The lower pivot of a cabinet door stands on the steel deck, inside the hollow upright of the door. This piece supports the pivot pin and stops the door.

All sizes from the pin's axis:
- Pin: 8 across, pressed in; it also enters the 3 mm deck.
- The door rests through a bush flange, 15 across, whose underside is 6 above the deck.
- The upright's front wall passes at 9.1 (inner face), 10° off the cabinet's front. Its side wall passes at 11.8 and is square to the cabinet's front when shut. Their lower edge is 3 above the deck.
- The upright's back ends in a lip folded inward, with its lower edge at the same height. As the door turns, the lip passes at 33.7.
- The door must stop at 130°, flat against its side wall.
- Door about 12 kg; allow a push of 50 N at 539 from the axis.
- The deck belongs to a welded frame. 1,000 a year.

A thick, flat shape with one hole suits laser cutting from 6 mm S235. The thickness brings its top to the bush flange, and the stop overlaps the door's lower edge by 3 mm.

It is 16 wide, so it carries the whole flange and clears the upright's front wall by about 1 mm when laid along it. The pin's end is round. The other end is cut at a slant that meets the side wall flat at 130°: 180 − 130 plus the 10° of the front wall makes 60°.

After its corners are rounded by 2, the flat is about 24 long and reaches 29 from the axis, measured along the wall. A push of 50 N at 539 is 27 N m, so the stop takes about 0.9 kN there. The rounding also lets the upright's lip swing past: it brings the tip from 38.3 to 32.6 from the axis, about 1 mm short of the lip. The hole is reamed after welding, in line with the deck's.

CAD program (CadQuery, mm):

```python
"""Hinge pin leaf."""

import math
import cadquery as cq

SKIN_T = 1.2
PLATE_R = 2
DOOR_HALF = 289
FACE_ANGLE = 10
HINGE_X = -276
DOOR_SWING = 130
PIN_D = 8
LEAF_W = 16
LEAF_T = 6

half, side, slant = LEAF_W / 2, DOOR_HALF + HINGE_X - SKIN_T, math.radians(180 - DOOR_SWING + FACE_ANGLE)
stop = [((side - y * math.sin(slant)) / math.cos(slant), y) for y in (-half, half)]

barrel = cq.Workplane("XY").circle(half).extrude(LEAF_T)

result = (
    cq.Workplane("XY")
    .polyline([(0, -half), *stop, (0, half)])
    .close()
    .extrude(LEAF_T)
    .edges("|Z")
    .edges("not <X")
    .fillet(PLATE_R)
    .union(barrel)
    .faces(">Z")
    .workplane(origin=(0, 0, 0))
    .hole(PIN_D)
)
```
